Hollow shaft from a motor to a strain wave gear's cam: 4,040 rpm, 0.53 N m peak, 52 N thrust both ways. Positions are z, rearward from the joint's front datum.
- Front bearing, 10 mm bore: -10.7 to -5.7, then a 0.5 mm shim.
- Cam, 11 mm bore: -5.2 to 1. Four M2.5 screws on a 17 mm circle reach back to 5.4. It must run true within hundredths.
- Lip seal for a 22 mm shaft: 13.5 to 17.5, grease ahead of it.
- Rotor, 20 mm bore, bonded: 21 to 32.
- Rear bearing, 12 mm bore: 33.5 to 38.5; it takes the thrust. A 1 mm circlip for 12 mm shafts fits behind.
- Magnet hub, 11.44 mm bore: from 40.3.
- Inside, a 5 x 9 x 3 mm bearing at 30 to 33, put in from the rear, and a 5 mm rod through the whole length.

We make 500 a year.

Torque hardly loads it: at the waist, 13 mm outside and 8 mm inside, 0.53 N m makes 1.4 MPa. Wear and truth decide instead. The lip runs at 4.7 m/s, so the steel is 42CrMo4, with the 22 mm seal track induction hardened.

It is turned from both ends. Then all outer seats and the face behind the cam are ground in one holding, since that face squares the cam. The cam's seat is 10.995 mm, js5; the bearing journals are 0.01 mm over their bores.

The cam's screws go into a 22 mm collar, 6 mm thick. Their threads run out into the waist behind it, so they are tapped right through.

A 14 mm shoulder and the circlip's groove pass the thrust to the rear bearing both ways. The bore is 6.5 mm at the nose and 8 mm behind, clear of the rod, and opens to 9.03 mm for the small bearing.

CAD program (CadQuery, mm):

```python
"""Motor shaft."""

import cadquery as cq

EDGE, LEAD, SMALL = 0.5, 0.3, 0.2  # chamfers: outer edges, lead-ins, narrow steps
SPIGOT_PLAY, BOND_GAP = 0.03, 0.04  # taken off the inner piece or added to the bore
FRONT_PLAY = 0.005
CAM_BORE = 11
CAM_FRONT = -5.2
CAM_BACK = 1
CAM_PCD = 17
ROTOR_BORE = 20
ROTOR_FRONT = 21
FRONT_BEARING, FRONT_BEARING_Z = (10, 19, 5), -10.7
REAR_BEARING, REAR_BEARING_Z = (12, 21, 5), 33.5
SMALL_BEARING, SMALL_BEARING_Z = (5, 9, 3), 30
JOURNAL_PRESS = 0.01
SMALL_SEAT = SMALL_BEARING[1] + SPIGOT_PLAY
SHAFT_D, WAIST_D, WAIST_FRONT, WAIST_BACK, WAIST_R = 22, 13, 7, 11.5, 0.5
SHOULDER_D, SHOULDER_FRONT, TAIL_D, TAIL_FRONT, SHAFT_END = 14, 32.5, 11.4, 40.3, 43.5
CLIP_D = 11.5
CLIP_GROOVE_W = 1.1
CLIP_Z = REAR_BEARING_Z + REAR_BEARING[2]
SHAFT_BORE, SHAFT_BORE_FRONT, NOSE_DRILL, TAIL_BORE = 8, 3, 6.5, 9.2
FRONT_JOURNAL, REAR_JOURNAL = FRONT_BEARING[0] + JOURNAL_PRESS, REAR_BEARING[0] + JOURNAL_PRESS
CAM_SEAT_D, ROTOR_SEAT_D, CAM_SEAT_FRONT = CAM_BORE - FRONT_PLAY, ROTOR_BORE - BOND_GAP, CAM_FRONT + SMALL
SMALL_SEAT_END = SMALL_BEARING_Z + SMALL_BEARING[2]
SHAFT_SECTION = [
    (NOSE_DRILL, FRONT_BEARING_Z), (FRONT_JOURNAL, FRONT_BEARING_Z, LEAD), (FRONT_JOURNAL, CAM_SEAT_FRONT), (CAM_SEAT_D, CAM_SEAT_FRONT, SMALL),
    (CAM_SEAT_D, CAM_BACK), (SHAFT_D, CAM_BACK, EDGE), (SHAFT_D, ROTOR_FRONT, SMALL), (ROTOR_SEAT_D, ROTOR_FRONT), (ROTOR_SEAT_D, SHOULDER_FRONT, EDGE),
    (SHOULDER_D, SHOULDER_FRONT), (SHOULDER_D, REAR_BEARING_Z, SMALL), (REAR_JOURNAL, REAR_BEARING_Z), (REAR_JOURNAL, TAIL_FRONT), (TAIL_D, TAIL_FRONT),
    (TAIL_D, SHAFT_END, LEAD), (TAIL_BORE, SHAFT_END, LEAD), (TAIL_BORE, SMALL_SEAT_END + LEAD), (SMALL_SEAT, SMALL_SEAT_END), (SMALL_SEAT, SMALL_BEARING_Z), (SHAFT_BORE, SMALL_BEARING_Z),
    (SHAFT_BORE, SHAFT_BORE_FRONT), (NOSE_DRILL, SHAFT_BORE_FRONT)]


def chamfered(section):
    """The corners of a half section as radius and z, with its chamfers worked out."""
    points = [cq.Vector(corner[0] / 2, corner[1]) for corner in section]
    out = []
    for k, (corner, here) in enumerate(zip(section, points)):
        if len(corner) > 2:
            for neighbour in (points[k - 1], points[(k + 1) % len(points)]):
                point = here + (neighbour - here).normalized() * corner[2]
                out.append((point.x, point.y))
        else:
            out.append((here.x, here.y))
    return out


def turned(section):
    return cq.Workplane("XZ").polyline(chamfered(section)).close().revolve(360, (0, 0, 0), (0, 1, 0))


waist = turned([(WAIST_D, WAIST_FRONT), (SHAFT_D - 2 * EDGE, WAIST_FRONT), (SHAFT_D, WAIST_FRONT - EDGE), (SHAFT_D, WAIST_BACK + EDGE),
                (SHAFT_D - 2 * EDGE, WAIST_BACK), (WAIST_D, WAIST_BACK)])
clip_groove = (
    cq.Workplane("XY", origin=(0, 0, CLIP_Z))
    .circle(SHOULDER_D / 2)
    .circle(CLIP_D / 2)
    .extrude(CLIP_GROOVE_W)
)  # DIN 471
cam_screws = (
    cq.Workplane("XY", origin=(0, 0, CAM_BACK))
    .polarArray(CAM_PCD / 2, 45, 360, 4)
    .circle(2.5 / 2)
    .extrude(WAIST_FRONT - CAM_BACK)
)

result = (
    turned(SHAFT_SECTION)
    .cut(waist)
    .edges("%CIRCLE")
    .filter(lambda e: abs(e.radius() - WAIST_D / 2) < 0.01)
    .fillet(WAIST_R)
    .cut(clip_groove)
    .cut(cam_screws)
)
```
